This is the fixed gear of a 6:1 planetary stage in a robot joint. Heights are from the joint's output face.
- Sun: 12 teeth, module 0.6, 20°, shift +0.4. Three planets: 24 teeth, shift −0.4, root Ø12.42, centres 10.8 from the axis, faces 8.8 to 14.8.
- Backlash: 0.02 in the mesh.
- Holder: an aluminium ring with a 43.97 bore and a stop at 14.8, heated for assembly. Two Ø2 dowels stand 1.8 out of the stop at radius 20.2, 84° and 264°.
- Output bearing: Ø44, in the same bore, its face at 6.8. This gear must press on its outer ring, outside Ø41.4 only, without loosening its seat.
- A Ø38.4 ring turns inside, up to 8.3.
- Six M2 screw tips reach in to radius 21.9 at height 11.5.
- Peak torque 2.5 N m; greased for life.
- Make 6,000 a year.

For 6:1 with a 12-tooth sun the ring needs 60 teeth. Their load is small: 2.5 N m over three planets at 18 radius is 46 N a mesh. So I use 42CrMo4 toughened before cutting and broach the teeth. With no quench afterwards, they stay true enough for 0.02 of backlash. The gaps are cut 0.003 wider, which the shrink fit takes back. The tips stop at Ø34.9, 0.44 clear of the planets' roots.

The outside is 44.01, ground, for 0.04 of interference. Towards the bearing a collar runs down to 6.8. It is only 43.61 across, so it passes the push on without spreading the bore at the bearing's seat, and its 41.4 bore clears the turning ring.

A groove 2.4 wide, down to Ø43.3, keeps the screw tips off the gear. The two dowel slots are 2 deep and each lies behind a tooth, where the rim is thickest. They are radial because at 120 °C the holder has carried each dowel 0.047 outward, and a round Ø2.02 hole would give only 0.01, so the gear wouldn't go over the dowels. Each slot is 2.02 wide and 2.2 long overall, centred at radius 20.2. That gives 0.1 each way, enough for the 0.047 and for the 0.032 that the gear can lie off centre in the hot bore.

The model, in CadQuery:

```python
"""Ring gear."""

from math import acos, cos, degrees, hypot, pi, radians, sin, sqrt, tan
import cadquery as cq

SEAM = 0.15  # chamfer on each side of a seam
EDGE = 0.4  # bevel left in the inside corner between the collar's bore and the toothed part
LEAD = 0.3  # lead-in of seats and spigots
PRESS = 0.03
SHRINK = 0.04  # of the holder on the ring gear: it slides in with the holder at 120 C, and 0.01 is left at 80 C
PIN_PRESS = 0.02
SCREW_CLOCK = 24  # angle of the first radial screw
RADIAL_Z = 11.5
RING_KEY_D = 2  # the dowels are bonded in the holder, and slide in this gear
RING_KEY_R = 20.2
RING_KEY_DEPTH = 2
RING_KEY_SLOT = (2.2, RING_KEY_D + PIN_PRESS)  # radial: the hot holder carries the dowels 0.047 outward
OUTPUT_BEARING = (35, 44, 5)
NEEDLE_BEARING = (3, 6.5, 6)  # HK0306
OUTPUT_BEARING_Z = 1.8
OUTPUT_BEARING_TOP = OUTPUT_BEARING_Z + OUTPUT_BEARING[2]
OUTER_RING_BORE = 41.4  # shoulders on the output bearing's outer ring end here
MODULE = 0.6
PRESSURE_ANGLE = 20
RING_TEETH = 60
SHIFT = 0.4  # plus on the sun, minus on planets and ring
THINNING = 0.01
RING_CLOSING = 0.003  # the shrink fit narrows the ring's gaps by this
RING_TIP_D = 34.9  # cut back to clear the planets' roots
RING_ROOT_D = MODULE * (RING_TEETH + 2.5 - 2 * SHIFT)
FACE_WIDTH = NEEDLE_BEARING[2]
THRUST_WASHER = (3.1, 8, 0.3)
END_FLOAT = 0.1  # on each side of a planet
CARRIER_FLOOR = 8.4
GEAR_Z = CARRIER_FLOOR + THRUST_WASHER[2] + END_FLOAT
GEAR_TOP = GEAR_Z + FACE_WIDTH
RED_BORE = OUTPUT_BEARING[1] - PRESS  # N7; one bore for the output bearing and the ring gear
RING_D = RED_BORE + SHRINK
TIP_GROOVE_D, TIP_GROOVE_W = 43.3, 2.4  # round the ring gear, clear of the radial screws' tips


def polar(r, angle):
    return r * cos(radians(angle)), r * sin(radians(angle))


def spaced(count, start=0):
    return [start + 360 * k / count for k in range(count)]


def corners(section):
    """(radius, z) round a turned section, which is given as (diameter, z) or (diameter, z, chamfer)."""
    plain = [cq.Vector(p[0] / 2, p[1]) for p in section]
    out = []
    for k, here in enumerate(plain):
        ways = [(plain[k - 1] - here).normalized(), (plain[(k + 1) % len(plain)] - here).normalized()]
        out += [here + way * section[k][2] for way in ways] if len(section[k]) > 2 else [here]
    return [(p.x, p.y) for p in out]


def flank(teeth, shift, thinning, root_d, tip_d):
    """(radius, degrees from the tooth's middle) up one involute flank."""
    alpha = radians(PRESSURE_ANGLE)
    base = MODULE * teeth / 2 * cos(alpha)
    half = (pi / 2 + 2 * shift * tan(alpha) - thinning / MODULE) / teeth + tan(alpha) - alpha
    first, last = (sqrt(max((d / 2 / base) ** 2 - 1, 0)) for d in (root_d, tip_d))
    radii = [base * hypot(1, first + (last - first) * sqrt(k / 5)) for k in range(6)]
    return [(r, degrees(half - tan(acos(base / r)) + acos(base / r))) for r in radii]


def gear_outline(workplane, teeth, side, start=0):
    (root_r, foot), (tip_r, land) = side[0], side[-1]
    pitch = 360 / teeth
    outline = workplane.moveTo(*polar(root_r, start - foot))
    for a in spaced(teeth, start):
        outline = (
            outline
            .spline([polar(r, a - turn) for r, turn in side[1:]], includeCurrent=True)
            .threePointArc(polar(tip_r, a), polar(tip_r, a + land))
            .spline([polar(r, a + turn) for r, turn in side[-2::-1]], includeCurrent=True)
            .threePointArc(polar(root_r, a + pitch / 2), polar(root_r, a + pitch - foot))
        )
    return outline.close()


RING_GAP_FLANK = flank(RING_TEETH, -SHIFT, -THINNING - RING_CLOSING, RING_TIP_D, RING_ROOT_D)
RING_KEY_ANGLE = SCREW_CLOCK + 60  # first of the two slots, each behind a tooth
COLLAR_D = RING_D - 0.4  # clear of the bore, so that it doesn't spread the bearing's seat
TIP_GROOVE_Z = (RADIAL_Z - TIP_GROOVE_W / 2, RADIAL_Z + TIP_GROOVE_W / 2)
RING_GEAR_SECTION = [
    (OUTER_RING_BORE, OUTPUT_BEARING_TOP), (COLLAR_D, OUTPUT_BEARING_TOP, SEAM), (COLLAR_D, GEAR_Z - 0.2), (RING_D, GEAR_Z),
    (RING_D, TIP_GROOVE_Z[0]), (TIP_GROOVE_D, TIP_GROOVE_Z[0]), (TIP_GROOVE_D, TIP_GROOVE_Z[1]), (RING_D, TIP_GROOVE_Z[1]),
    (RING_D, GEAR_TOP, LEAD), (RING_TIP_D - 0.4, GEAR_TOP), (RING_TIP_D - 0.4, GEAR_Z), (OUTER_RING_BORE, GEAR_Z, EDGE),
]

ring = cq.Workplane("XZ").polyline(corners(RING_GEAR_SECTION)).close().revolve(360, (0, 0, 0), (0, 1, 0))

gaps = gear_outline(
    cq.Workplane("XY", origin=(0, 0, GEAR_Z)), RING_TEETH, RING_GAP_FLANK, 180 / RING_TEETH
).extrude(FACE_WIDTH)

key_slots = (
    cq.Workplane("XY", origin=(0, 0, GEAR_TOP - RING_KEY_DEPTH))
    .polarArray(RING_KEY_R, RING_KEY_ANGLE, 360, 2)
    .slot2D(*RING_KEY_SLOT)
    .extrude(RING_KEY_DEPTH)
)

result = ring.cut(gaps).cut(key_slots)
```
